A vacuum oven's door holds a tempered pane that must float in its steel frame. Design the piece that guides and protects one corner. All four corners use it, so 1600 a year.

The pane is 239 mm wide, 236 mm high and 12.7 mm thick, though some glass measures 13.5 mm. Its edges are bevelled by 1 mm. It weighs 1.8 kg and stands on the two lower pieces. The space round it is 247.6 x 244.5 mm.

Depths are from the inside of the frame's face. The pane's front rests at 9.1 mm, and must be free to move 2 mm forward and 3 mm back. The piece itself ends both movements, against the face and against steel hooks at 28 mm, which have a 1.5 mm inside bend. At each corner a coil spring, 7.7 mm in diameter and 3.6 mm long when solid, pushes the pane back with 4.8 N from the face.

A rubber seal touches the pane's rear up to 12 mm from its side edges. The glass gets as hot as 200 °C.

The corner piece must slide easily, because only 4.8 N moves each corner while the lower two carry about 9 N of glass each. PTFE slides on steel without grease, stands 200 °C and can't chip the pane. It is sawn from 12.7 mm square bar and milled.

At 23 mm long it would have the 5 mm of travel asked for within 28 mm only when cold. Heated by 180 K, PTFE grows by 180 x 0.00015 x 23 = 0.6 mm, which would leave 4.4 mm. So the piece is 0.2 mm shorter at the front and 0.5 mm at the rear, which makes it 22.3 mm long. Hot, it measures 22.9 mm and keeps 28 - 22.9 = 5.1 mm of travel: 2.0 mm forward and 3.1 mm back. The seat is 13.7 mm wide, for the thickest glass. Walls of 3.2 mm keep the pane's edges off the steel, and about 2 mm of the space round it stays free. The piece covers 9.5 mm of the glass, so it keeps 2.5 mm from the seal at the sides.

A pocket 8.5 mm in diameter and 5.3 mm deep guides the spring and swallows it when the piece meets the face. Only 1.6 mm of PTFE is left under the spring, but the glass backs it.

A 1 mm bevel all round the rear would be too small for the hook's bend: the lower pieces would meet the start of the bend 1.5 - 1 = 0.5 mm before the flat of the hook, which would cost 0.5 mm of travel. On the two edges along the 3.2 mm walls the bevel is therefore 1.6 mm, which clears the bend. The other two have 1 mm, because the piece has only 1.7 mm of PTFE behind its seat. Turned in quarter steps, the same piece fits all four corners.

The part in FreeCAD (millimetres):

```python
"""Glass shoe. A slippery block over a corner of the pane, with a pocket for its spring.

z = 0 is the block's front end, which rests 2.2 mm behind the inside of the frame's face; z runs to the rear.
RIM_Y, DOOR_Y, PANE_Y, SPRING_Y and SHOE_Y are depths from the cabinet's front.
"""

import FreeCAD as App
import Part
from FreeCAD import Vector

T = 1.21
RIM_Y = 23
GASKET_CROWN = 7
LIP_H = 2
LIP_SET = 1
DOOR_Y = -8
PANE_T = 12.7
PUSHED_OUT = -2
SHOE, SHOE_WALL, SHOE_SLOT, SHOE_R, SHOE_L, SHOE_BEVEL, SHOE_POCKET = 12.7, 3.2, 13.7, 1.7, 22.3, 1, (8.5, 5.3)  # for glass to 13.5 thick
BEND_BEVEL = 1.6  # along the two walls, to clear the bend of the hook
FRONT_GROWTH = 0.2  # room for the front to grow with heat
PANE_Y, SPRING_Y = RIM_Y - GASKET_CROWN - LIP_H + LIP_SET - PANE_T, DOOR_Y + T
SHOE_Y = SPRING_Y - PUSHED_OUT + FRONT_GROWTH

inside = SHOE / 2 - SHOE_WALL
shoe = Part.makeBox(SHOE, SHOE, SHOE_L, Vector(-SHOE / 2, -SHOE / 2, 0))
for bevel, side in ((BEND_BEVEL, 1), (SHOE_BEVEL, -1)):  # the walls are on the sides toward +x and +y
    shoe = shoe.makeChamfer(bevel, [e for e in shoe.Edges if e.CenterOfMass.z > SHOE_L - 0.01 and side * (e.CenterOfMass.x + e.CenterOfMass.y) > 0])

slot = Part.makeBox(SHOE, SHOE, SHOE_SLOT, Vector(inside - SHOE, inside - SHOE, PANE_Y - SHOE_Y))
slot = slot.makeFillet(SHOE_R, [e for e in slot.Edges if e.BoundBox.YLength > SHOE / 2])
pocket = Part.makeCylinder(SHOE_POCKET[0] / 2, SHOE_POCKET[1])

result = shoe.cut(slot).cut(pocket).removeSplitter()
Part.show(result)
```
